At the top of a fixed mast one cross-piece joins the two rails and anchors the lift chain. Heights are above the floor, y from the middle.

- Rails: they fill y 280 to 330 on each side, end at 1705, and the tie is welded to their front faces.
- Chain: a lug welded on at y 0, height 1580–1600, pulls upward with 17.5 kN, 19 mm ahead of the tie's front face.
- Another welded lug: y 125, height 1660–1672.
- Two adjustable pads, thread M22 × 1.5, at y ±251, height 1682, bear on the moving mast 4 mm behind the tie.
- Units on the front: M6 at y −321, −275, −257, −173, height 1617.
- Cable clips for 5 mm holes: y −112, height 1632; y −70, height 1595.

With the mast down, parts of it hang to 1712 at y 226 to 272. 200 a year.

The chain's pull in the middle sets the section. Treated as a beam resting on the rails, the tie sees 17,500 × 560 / 4 = 2.45 kN m. A plate 15 mm thick and 100 high has a section modulus of 25,000 mm³, which gives 98 MPa. The chain also hangs 26.5 mm ahead of the plate's middle; half of that twist, 232 N m, adds about 34 MPa of shear. S355 has ample reserve and welds well to the rails.

The pads stand at 1682, above the 1680 that the middle reaches. The ends therefore rise to 1705, level with the rails, which puts 23 mm of metal over each pad's centre. That still leaves 7 mm under the lowered mast. The 15 mm thickness gives the pads' fine thread ten turns, so they screw straight into the tie.

The plate is laser cut with 10 mm corners, then drilled and tapped in a jig for the pads, units and clips.

CAD program (CadQuery, mm):

```python
"""Top tie. Its ends rise to the top of the rails, and are tapped for the thrust pads."""

import cadquery as cq

LEG_Z = (20, 75)
TIE_T = 15
OUTER_Y = 330
OUTER_Z = (LEG_Z[1], 1705)
TOP_TIE_Z = (1580, 1680)
PAD_THREAD = 22
CLIP_HOLE = 5
WIRE_AT = (405, -215)


def both_sides(half, index=0):
    """The corners of a symmetric outline from those of one half; index says which coordinate changes its sign."""
    return half + [tuple(-v if i == index else v for i, v in enumerate(c)) for c in half[::-1] if c[index]]


def grid(us, vs):
    return [(u, v) for u in us for v in vs]


TIE_CLIPS = [(-112, 1632), (-70, 1595)]
THRUST_PADS = grid((-251, 251), (1682,))
CONDUIT_WAY = (290, -298)
ON_TOP_TIE = {"Height encoder": ((WIRE_AT[1], 1617), 100, 70, 70, 6), "Mast junction box": ((CONDUIT_WAY[1], 1617), 62, 70, 40, 6)}


def unit_holes(unit):
    """The screw holes in a cased unit's base: four in a tall one, two in a low one."""
    (u, v), w, h, _, _ = unit
    return grid((u - w / 2 + 8, u + w / 2 - 8), (v - h / 2 + 10, v + h / 2 - 10) if h > 120 else (v,))


low, high = TOP_TIE_Z
tie = (
    cq.Workplane("YZ")
    .polyline(both_sides([(OUTER_Y, low), (OUTER_Y, OUTER_Z[1]), (222, OUTER_Z[1]), (197, high)]))
    .close()
    .extrude(TIE_T)
    .edges("|X")
    .fillet(10)
    .pushPoints([place for unit in ON_TOP_TIE.values() for place in unit_holes(unit)])
    .circle(6 / 2)
    .cutBlind(TIE_T)
    .pushPoints(THRUST_PADS)
    .circle(PAD_THREAD / 2)
    .cutBlind(TIE_T)
    .pushPoints(TIE_CLIPS)
    .circle(CLIP_HOLE / 2)
    .cutBlind(TIE_T)
)

result = tie
```
